If a window robot falls, its safety rope catches it. This piece passes the rope's pull into the plastic chassis and also holds the supply lead. One per robot, 60,000 a year.

Datum: the rope's axis; x and y across it, in mm.

- Rope: 4 mm, knotted below; pulls upward with 350 N.
- Lead: at (12, 12), in a bought cord grip that snaps into an 8 mm hole.
- Chassis: two towers at (-12, -2) and (14, 42) with 3.2 mm holes for M3 screws from below, and a plain post at (-18, 18). All three tops are level.
- Cover above: two bosses at (-14, 8) and (6, 30) carry the piece during assembly, with 2.9 mm screws from below.
- No edge may cut the rope. The inside can be damp.
- The M3 screws must hold without loose nuts.

The rope pulls 9.3 mm outside the line between the two towers, so the piece tips and bears on the post, 15.3 mm inside it. Balancing the moments puts 450 N on the nearer screw. Plastic threads would be weak there, so I use a steel plate tapped M3.

In S355, 2.5 mm thick, five turns of thread carry the screw. Along the line of the towers the net width is about 58 mm and the moment 350 x 9.3 = 3,260 N mm. That gives a mean bending stress of 54 MPa, against a yield of 355.

The outline runs 8 mm outside the five outer points, with round corners. It has a 4.6 mm hole for the rope, 8 mm for the cord grip and two of 3.4 mm for the cover's screws.

A compound die cuts the plate, and the threads are drilled and tapped in a jig. Tumbling takes off the burrs, and zinc plating protects it from damp.

Tumbling alone would round the rims of the rope's hole by only 0.1 to 0.2 mm, so they could still cut the rope under load. Both rims therefore have a radius of 0.8 mm, cut with a form tool in the tapping jig before tumbling; that leaves 0.9 mm of straight hole.

The model, in CadQuery:

```python
"""Anchor plate. The origin is the robot's centre, with the rope's axis at (94, -106); z = 0 is the plate's underside."""

import cadquery as cq

CLEARANCE = 3.2
CORNERS = [(-1, -1), (1, -1), (1, 1), (-1, 1)]
ROPE_HOLE, LEAD_HOLE = (94, -106), (106, -94)
TOWERS = [(sx * x, sy * y) for x, y in ((82, 108), (108, 64)) for sx, sy in CORNERS]  # the chassis' eight towers, of which this plate uses two
ANCHOR_T, ANCHOR_W, ANCHOR_THREAD = 2.5, 16, 3  # steel plate that holds rope and lead
ANCHOR_TOWERS, ANCHOR_POST, ANCHOR_SCREWS = [TOWERS[1], TOWERS[5]], (76, -88), [(80, -98), (100, -76)]  # the last hang it in the cover
ROPE_D = 4
ROPE_RIM = 0.8  # radius on both rims of the rope's hole, so that they can't cut it

plate = (
    cq.Workplane("XY")
    .polyline([ANCHOR_TOWERS[0], ROPE_HOLE, LEAD_HOLE, ANCHOR_TOWERS[1], ANCHOR_POST])
    .close()
    .offset2D(ANCHOR_W / 2)
    .extrude(ANCHOR_T)
    .faces(">Z")
    .workplane(origin=(0, 0, 0))
    .pushPoints([ROPE_HOLE])
    .hole(ROPE_D + 0.6)
    .pushPoints([LEAD_HOLE])
    .hole(8)
    .pushPoints(ANCHOR_SCREWS)
    .hole(CLEARANCE + 0.2)
    .pushPoints(ANCHOR_TOWERS)
    .hole(ANCHOR_THREAD)
)

result = (
    plate.edges("%CIRCLE")
    .filter(lambda e: abs(2 * e.radius() - ROPE_D - 0.6) < 0.01)
    .fillet(ROPE_RIM)
)
```
